An ABS wheel hub can't grip a thin steel axle by itself, so it gets an insert, which the hub is moulded around. Measure from the hub's inboard face, where the insert shows.

The axle has a knurled 4 mm seat from 0.4 to 6.2 mm, then a 5 mm shoulder that the insert is pressed against. The hub's boss round it is 12.2 mm across and 7.1 mm high.

The insert must pass 1 N m to the ABS in both directions and keep the hub from sliding off inboard. It sits close to wet floors and stays in view. One goes in each wheel, 500,000 a year.

The hub needs flats to push on and a flange to hold it. A 7.4 mm hexagon gives the flats. Above the flange it is 4.6 mm long, and each flat is 3.6 mm wide between rounded corners. Only half of each flat pushes, so at 1 N m the mean pressure is 1,000/(0.75 × 4.6 × 3.6²) = about 22 MPa, roughly half of what ABS bears.

The flange is 10 mm across and 1.6 mm thick, flush with the hub's face, and stops the hub sliding off inboard.

Both shapes lie along one axis, so the piece can be pressed from powder and sintered with no machining. Stainless steel suits the wet floor and the visible face. The bore is 3.96 mm for a tight press on the knurl, chamfered at both ends, and the 6.2 mm length ends on the axle's shoulder.

The part in CadQuery (millimetres):

```python
"""Hub driver."""

import math
import cadquery as cq

LEAD = 0.3  # lead-in chamfers
AXLE_END_D = 4
DRIVER_D, DRIVER_FLANGE, DRIVER_AF, DRIVER_L = 10, 1.6, 7.4, 6.2


def hexagon(across_flats, length):
    return (
        cq.Workplane("XY")
        .polygon(6, across_flats / math.cos(math.radians(30)))
        .extrude(length)
        .edges("|Z")
        .fillet(0.6)
    )


bore_r = (AXLE_END_D - 0.04) / 2  # pressed on the axle's knurl
bottom_r = (AXLE_END_D + 0.2) / 2 + LEAD
top_r = (AXLE_END_D - 0.3) / 2 + LEAD

# The bore with its 45 degree lead-in at each mouth
bore = (
    cq.Workplane("XZ")
    .polyline([
        (0, 0),
        (bottom_r, 0),
        (bore_r, bottom_r - bore_r),
        (bore_r, DRIVER_L - (top_r - bore_r)),
        (top_r, DRIVER_L),
        (0, DRIVER_L),
    ])
    .close()
    .revolve(360, (0, 0, 0), (0, 1, 0))
)

driver = (
    cq.Workplane("XY")
    .circle(DRIVER_D / 2)
    .extrude(DRIVER_FLANGE)
    .union(hexagon(DRIVER_AF, DRIVER_L))
    .cut(bore)
)

result = driver
```
